Wanted: the bottom cover of a drone's motor pod, which also carries a spray nozzle on half of the pods. Datum: motor axis, pod's lower rim at z = 0, z up; the arm lies toward −x.

- The rim is 70.4 mm across outside and 67.4 mm inside.
- A controller board, 61 mm across its flats at y ±30.5, has its underside at z 0 and is 1.6 mm thick. The cover must clamp it on four M3 threads at radius 29.3, at 45° to the arm; these start at z 1.6 and are 8 mm deep.
- The nozzle's lug, 3.7 mm thick, seats at z −8 on 2.9 × 9.5 tapping screws at x −19.5 and −8.5, y ±11.
- The nozzle set weighs about 0.05 kg and sees 3 g jolts.
- Let water out of the pod; admit no spray through the nozzle's screw holes.
- 24,000 a year, one design for every pod.

A 3 g jolt on 0.05 kg is only 1.5 N, so screw grip and sealing shape this cover, not strength. Glass-filled nylon (PA6-GF30) holds tapping screws well and moulds in a plain two-plate tool.

The floor is 2.4 mm thick. Four 9.5 mm pads rise to the rim and clamp the board. Recesses 1.4 mm deep take part of the M3 heads. An M3 × 10 screw passes 2.6 mm of cover and 1.6 mm of board, leaving 5.8 mm in the thread.

Two curved lips beside the board's flats centre the cover in the pod across the arm with 0.2 mm of play a side. Along the arm the M3 screws do so, with 0.2 mm a side in their 3.4 mm holes.

Four bosses reach down to the nozzle's lug. Their pilots are 6.4 mm deep and the screws enter 5.8 mm. A 0.8 mm skin closes each hole on the inside, also on pods without a nozzle. Two 2.5 mm holes near the edge drain the pod.

The part in CadQuery (millimetres):

```python
"""Base cover. The pod's lower rim lies at z = -13 here: add 13 for the brief's heights."""

import math
import cadquery as cq

DRAFT = 1.5
M3_CLEAR = 3.4
TAPPING_PILOT = 2.3
POD_D = 71
POD_WALL = 1.8
POD_BOTTOM = -13
COVER_BOTTOM = -17
COVER_WALL = 2.4
COVER_SCREW_R = 29.3
ESC_FLAT = 30.5
DRAIN_D = 2
STEM_SCREW_X = (-19.5, -8.5)
STEM_SCREW_Y = 11
STEM_TOP = -21


def sin(degrees):
    return math.sin(math.radians(degrees))


def cos(degrees):
    return math.cos(math.radians(degrees))


def tan(degrees):
    return math.tan(math.radians(degrees))


def polar(r, count, start=0):
    return [(r * cos(start + 360 * i / count), r * sin(start + 360 * i / count)) for i in range(count)]


def both(points):
    """The points and their mirror images across y = 0."""
    return [*points, *((x, -y) for x, y in points if y)]


def posts(points, d, z0, z1, taper=0):
    """Round posts that are d across at z0 and narrow toward z1."""
    height = abs(z1 - z0)
    start, axis = cq.Vector(0, 0, z0), cq.Vector(0, 0, 1 if z1 > z0 else -1)
    if taper:
        post = cq.Solid.makeCone(d / 2, d / 2 - height * tan(taper), height, start, axis)
    else:
        post = cq.Solid.makeCylinder(d / 2, height, start, axis)
    return cq.Workplane("XY").pushPoints(points).eachpoint(lambda loc: post.moved(loc))


COVER_SCREWS = polar(COVER_SCREW_R, 4, 45)
STEM_SCREWS = both([(x, STEM_SCREW_Y) for x in STEM_SCREW_X])
COVER_SEAT = COVER_BOTTOM + 1.4

r, floor = POD_D / 2 - 0.3, COVER_BOTTOM + COVER_WALL

# two lips that centre it in the pod across the arm
lips = (
    cq.Workplane("XY", origin=(0, 0, floor))
    .circle(POD_D / 2 - POD_WALL - 0.2)
    .extrude(3)
    .cut(cq.Workplane("XY", origin=(0, 0, floor)).rect(POD_D, 2 * ESC_FLAT + 0.8).extrude(3))
    .intersect(cq.Workplane("XY", origin=(0, 0, floor)).rect(18, POD_D).extrude(3))
)

screw_slots = (
    cq.Workplane("XY", origin=(0, 0, COVER_BOTTOM))
    .polarArray(COVER_SCREW_R + 5, 45, 360, 4)
    .slot2D(10 + 6.4, 6.4)
    .extrude(COVER_SEAT - COVER_BOTTOM)
)

cover = (
    cq.Workplane("XZ")
    .polyline([(0, COVER_BOTTOM), (r - 1.2, COVER_BOTTOM), (r - 0.1, COVER_BOTTOM + 1.1), (r, POD_BOTTOM), (r - 1.8, POD_BOTTOM), (r - 2, floor), (0, floor)])
    .close()
    .revolve(360, (0, 0, 0), (0, 1, 0))
    .union(posts(COVER_SCREWS, 9.5, floor, POD_BOTTOM))
    .union(lips)
    .cut(screw_slots)
    .cut(posts(COVER_SCREWS, M3_CLEAR, COVER_BOTTOM, POD_BOTTOM))
    .union(posts(STEM_SCREWS, 6.6, floor + 0.8, STEM_TOP, DRAFT))
    .cut(posts(STEM_SCREWS, TAPPING_PILOT, STEM_TOP, floor))
    .cut(posts(polar(r - 4, 2), DRAIN_D + 0.5, COVER_BOTTOM, floor))  # drains
)

result = cover
```
